- Carries the emergency stop button in the curved belly of a drone, under its tail.
- The belly is a 0.4 mm skin with an 18 mm hole, cut vertically. At the hole it rises by about 21° toward the tail and 15° toward the side, and curves away by 0.4 mm within 8.5 mm of the centre.
- The button has a 12 mm thread, 12 mm long below a 14 mm head. Its nut is 14 mm across flats and 3 mm thick. Head and nut both need flat, parallel faces.
- The button points square to the skin.
- A thumb presses it with up to 20 N, in a hurry.
- Rain and spray from wet grass; −10 to 35 °C.
- 200 a year.

A 0.4 mm skin can't take a thumb's 20 N at the edge of a hole, and its curve would tilt the button's head. The seat puts a stiff, flat-faced disc between them.

Inside, it is 23 mm across. Its outer side follows the skin's curve, so it beds on a ring about 1.6 to 2.5 mm wide round the hole, which the slope stretches. Its inner face is flat, 3.2 mm in from the skin, and wide enough for the nut's corners at 16 mm.

A 17 mm pad passes through the hole and stands 0.4 mm proud. It gives the 14 mm head a flat face that the skin's curve doesn't reach. The bore is 12.3 mm. Pad and disc are 3.6 mm thick together, which leaves ample thread for the nut.

One face follows a double curve and the other is flat at a compound angle. PA12 powder printing makes that without a tool or support marks.

CAD program (CadQuery, mm):

```python
"""Switch seat, drawn in its place in the drone: the nose points to -y, the left wing to +x and up is +z. x = 0 is the drone's middle and z = 0 the wing's chord plane; the hole's centre is at STOP_AT."""

import math
import cadquery as cq

SHEET = 0.4  # the pod's back, belly and hatch are longer than the printer's chamber, and are vacuum-formed in ASA
GLUE = 0.1  # bond line
PLAY = 0.3  # a printed bore is so much wider than its rod
ROOT = 135
TIP = 778
ROOT_LEAD, LEAD_SWEEP, LEAD_CURVE = -7, 14, 88  # the leading edge falls back along a parabola
ROOT_TRAIL, TIP_TRAIL = 425, 355
THICKNESS, CAMBER, REFLEX = 0.1, 0.01, 0.68  # of the chord; the camber line crosses the chord at the hinge
TRAIL_THICK = 1.2
HINGE_ROOT = 290
NOSE, TAIL = -280, 437
POD_ROWS = [
    (NOSE, 0, 8, 8, 8, 2), (-260, 42, 52, -32, 8, 2), (-190, 72, 90, -68, 7, 2), (-80, 88, 105, -96, 0, 2), (60, 89, 105, -108, 0, 2),
    (200, 79, 87, -94, 0, 2.1), (290, 67, 63, -54, 0, 2.6), (350, 64, 48, -30, 0, 3), (400, 65, 38, -16, 0, 3), (421, 63, 31, -12, 0, 2.9), (TAIL, 54, 22, -9, 0, 2.8),
]
FAIRING_ROWS = [(0, 34, 36), (0.3, 26, 37), (0.55, 23, 38), (0.7, 26, 33), (0.78, 25, 20), (0.86, 19, 8), (0.93, 8, 8), (0.985, 0.5, 8), (1, 0.3, 8), (1.02, 0.3, 8)]
FAIRING_STEPS = (0, 0.025, 0.055, 0.09, 0.13, 0.18, 0.24, 0.31, 0.39, 0.48, 0.57, 0.65, 0.72, 0.78, 0.83, 0.875, 0.915, 0.947, 0.972, 0.99, 1.002, 1.01, 1.016)
RAMP, RAMP_FOOT, BELLY_RAMP, FAN_END = 70, 6, 0.4, 0.6  # the least fillet at the pod; the ramp keeps this share of its height under the tail; from this station the sections stand upright
FAIRING_TRAIL = 412
FAIRING_EDGE = 1.3
LAP = 6
STOP_AT, STOP_PAD, PAD_T, SEAT_T, PAD_PROUD = (26, 326), 17, 2.6, 3.2, 0.4  # the stop button; flat pads and seats inside and outside the skin
STOP_D = 12


def foil(t, chord, thick, camber):
    """Aft and up from the leading edge, for t from -1 (trailing edge, below) through 0 to 1 (above)."""
    u = t * t
    half = 1.45 * thick * t * (1 - u) * (1 - 0.35 * u) + TRAIL_THICK / 2 * t * u
    return cq.Vector(0, u * chord, half + 12 * camber * u * (1 - u) * (REFLEX - u))


def wing_station(x):
    """The leading point and the section's chord, thickness and camber."""
    s = (x - ROOT) / (TIP - ROOT)
    lead = ROOT_LEAD + LEAD_SWEEP * s + LEAD_CURVE * s * s
    chord = ROOT_TRAIL + (TIP_TRAIL - ROOT_TRAIL) * s - lead
    return cq.Vector(x, lead, 0), (chord, THICKNESS * chord, CAMBER * chord)


def count_up_to(values, at):
    """How many of the rising values are not above that one."""
    return sum(value <= at for value in values)


def smooth(knots, rows, at):
    """The sizes at that place, on cubic curves through the rows."""
    k = min(max(count_up_to(knots, at), 1), len(knots) - 1) - 1
    t, h = (at - knots[k]) / (knots[k + 1] - knots[k]), knots[k + 1] - knots[k]

    def slope(column, i):
        spans = [(knots[j + 1] - knots[j], column[j + 1] - column[j]) for j in (i - 1, i) if 0 <= j < len(knots) - 1]
        return sum(rise / run**2 for run, rise in spans) / sum(1 / run for run, _ in spans)

    return [(c[k] * (1 + 2 * t) + slope(c, k) * t * h) * (1 - t) ** 2 + (c[k + 1] * (3 - 2 * t) + slope(c, k + 1) * (t - 1) * h) * t * t for c in zip(*rows)]


def pod_row(y):
    """The pod's sizes at y, which close round at the nose."""
    along = lambda v: math.sqrt(max(v - NOSE, 0))
    return smooth([along(r[0]) for r in POD_ROWS], [r[1:] for r in POD_ROWS], along(y))


def pod_side(y, z):
    half, back, belly, mid, full = pod_row(y)
    high, power = (back - mid, full) if z > mid else (mid - belly, 2)
    return half * (1 - (abs(z - mid) / high) ** power) ** (1 / power) if abs(z - mid) < high else 0


def root_point(t):
    """The wing's root section; behind the hinge it thins to the fairing's trailing edge, and runs on flat."""
    lead, shape = wing_station(ROOT)
    x, y, z = (lead + foil(t, *shape)).toTuple()
    share = min(max((y - HINGE_ROOT) / (FAIRING_TRAIL - HINGE_ROOT), 0), 1) ** 3
    return x, y, z + (math.copysign(FAIRING_EDGE / 2, t) - z) * share * (2 - share)


def fairing_curve(t, up):
    """From the root's section (0) up the ramp and over the pod's side to the middle (1) of its back (up = 1) or belly (-1). These curves fan out round the leading edge."""
    rise, blend = smooth([r[0] for r in FAIRING_ROWS], [r[1:] for r in FAIRING_ROWS], t)
    rise = max(rise, FAIRING_ROWS[-1][1]) * (1 if up > 0 else 1 - (1 - BELLY_RAMP) * t * t)
    _, y, z = root_point(up * t)
    fan = math.pi / 2 * (1 - max(1 - t / FAN_END, 0) ** 2)
    at = lambda r: (y - r * math.cos(fan), z + up * r * math.sin(fan))
    reach, step = 0, 256
    while step > 1e-12:
        reach, step = reach + step * (pod_side(*at(reach + step)) > 0), step / 2

    def point(s):
        r = reach * math.sin(s * math.pi / 2) ** 2
        ramp = ROOT - RAMP * math.sqrt(r / rise) - RAMP * (r / reach) ** 4
        side = pod_side(*at(r)) + RAMP_FOOT * max(1 - math.sqrt(r / RAMP_FOOT), 0) ** 2
        return (max(ramp, side) + max(blend - abs(ramp - side), 0) ** 3 / (6 * blend**2)) * (s < 1), *at(r)

    return point


def fairing_line(t, up, count=20, fine=240):
    """Points of that curve, closer where it bends, each with the skin's outward normal."""
    curve, beside = fairing_curve(t, up), fairing_curve(t + 1e-4, up)
    shares = [math.sin(k / fine * math.pi / 2) ** 2 for k in range(fine + 1)]
    flat = [complex(p[0], math.dist(p[1:], curve(0)[1:])) for p in map(curve, shares)]
    chords = [b - a for a, b in zip(flat, flat[1:])]
    gaps = [1 / (abs((b / a).imag) / abs(b / a) / abs(a + b) * 5 + 0.04) for a, b in zip(chords, [*chords[1:], chords[-1]])]
    for order in (range(fine), range(fine - 1, -1, -1)):
        for i, j in zip(order, order[1:]):
            gaps[j] = max(min(gaps[j], gaps[i] + 0.35 * abs(chords[j])), 1.5)
    run = [0]
    for chord, gap in zip(chords, gaps):
        run.append(run[-1] + abs(chord) / gap)
    line = []
    for k in range(count + 1):
        i = min(count_up_to(run, run[-1] * k / count), fine) - 1
        s = round(shares[i] + (shares[i + 1] - shares[i]) * (run[-1] * k / count - run[i]) / (run[i + 1] - run[i]), 9)
        point = cq.Vector(curve(s))
        inward = cq.Vector(curve(s + 1e-5)) - point if 0 < k < count else cq.Vector(-1, 0, 0)
        out = (cq.Vector(beside(s)) - point).normalized().cross(inward.normalized()) * up
        line.append((point, cq.Vector(out.x, out.y, out.z * (t > 0)).normalized()))
    return line


def fairing_edge(t, up, inset):
    points = [point - out * inset for point, out in fairing_line(t, up)]
    if t == FAIRING_STEPS[-1]:
        points = [cq.Vector(p.x, points[0].y, p.z) for p in points]
    ends = [cq.Vector(-1.15 * abs(a.x - b.x), 0, 0) for a, b in (points[:2], points[-2:])]
    return cq.Edge.makeSpline(points, tangents=ends, parameters=list(range(len(points))), scale=False)


def afterbody(up, inset=0):
    """The left half of the pod and its root fairing as one skin, above (1) or below (-1) the chord plane."""
    wires = [cq.Wire.assembleEdges([fairing_edge(t, up, inset)]) for t in FAIRING_STEPS]
    return next(face for face in cq.Solid.makeLoft(wires).Faces() if face.geomType() == "BSPLINE")


def belly_plane(x, y):
    """Touches the belly, with z outward."""

    def point(x, y):
        half, _, belly, mid, _ = pod_row(y)
        return cq.Vector(x, y, mid + (belly - mid) * math.sqrt(1 - (x / half) ** 2))

    across = point(x + 1, y) - point(x - 1, y)
    return cq.Plane(origin=point(x, y), xDir=across, normal=(point(x, y + 1) - point(x, y - 1)).cross(across))


def through_belly(at, d, inside, outside):
    return cq.Workplane(belly_plane(*at)).workplane(offset=-inside).circle(d / 2).extrude(inside + outside)


def belly_seat(at, d):
    """A flat face inside the curved belly."""
    pieces = through_belly(at, d, SEAT_T, 2).val().split(afterbody(-1, SHEET + GLUE)).Solids()
    return cq.Workplane(obj=max(pieces, key=lambda piece: piece.Center().z))


def make_switch_seat():
    return (
        belly_seat(STOP_AT, STOP_PAD + LAP)
        .union(through_belly(STOP_AT, STOP_PAD, PAD_T, PAD_PROUD))
        .cut(through_belly(STOP_AT, STOP_D + PLAY, SEAT_T + 1, 3))
    )


result = make_switch_seat()
```
